Halfway up a robot's hollow upper arm is a service window. Behind it the cable conduit has to be held, and the window has to be closed.

Requirements, from the window's centre:
- Window 100 mm across the arm and 70 mm along it, in a machined flat of about 150 × 140 mm.
- Four M6 threads in the arm, 116 mm across and 106 mm along.
- Inside, a bought conduit clamp with a foot 90 × 30 × 10 mm, long side across the arm. Two M6 × 16 screws, 74 mm apart, pass through the foot from the arm's inside.
- The conduit tugs at the clamp whenever the elbow moves.
- Clamp and closure go on together, from outside.
- Weld spatter outside; 1,500 a year.

One flat plate can do both jobs: it closes the window and carries the clamp on its back.

The clamp's screws settle the thickness. An M6 × 16 screw through a 10 mm foot leaves 6 mm for thread, so the plate is 6 mm thick and tapped right through. That needs no nuts or welded bosses. Mild steel S235 gives a durable thread at that depth.

The plate measures 136 × 126 mm with 6 mm corners. It overlaps the window by 18 mm at the sides and 28 mm at top and bottom, with 10 mm from each fixing hole's centre to the edge. Those four holes are 6.6 mm. The plate is laser-cut, tapped in a jig, tumbled to break its edges, and powder-coated with its two threads plugged, because powder would clog them.

The part in OpenSCAD (millimetres):

```openscad
/* Link cover. */

$fn = 96;

CLEAR_6 = 6.6;
HATCH = [136, 126];
HATCH_SCREWS = [116, 106];
HATCH_CORNER = 6;
COVER_THICK = 6;
HOLDER_SCREWS = 74;
HOLDER_TAP = 6;

module corners(size) {
    for (i = [-1, 1], j = [-1, 1])
        translate([i * size[0] / 2, j * size[1] / 2])
            children();
}

module rectangle_rounded(size, radius) {
    offset(r = radius)
        square([size[0] - 2 * radius, size[1] - 2 * radius], center = true);
}

module holder_taps() {
    for (x = [-HOLDER_SCREWS / 2, HOLDER_SCREWS / 2])
        translate([x, 0])
            circle(d = HOLDER_TAP);
}

module link_cover() {
    linear_extrude(height = COVER_THICK)
        difference() {
            rectangle_rounded(HATCH, HATCH_CORNER);
            corners(HATCH_SCREWS)
                circle(d = CLEAR_6);
            holder_taps();
        }
}

link_cover();
```
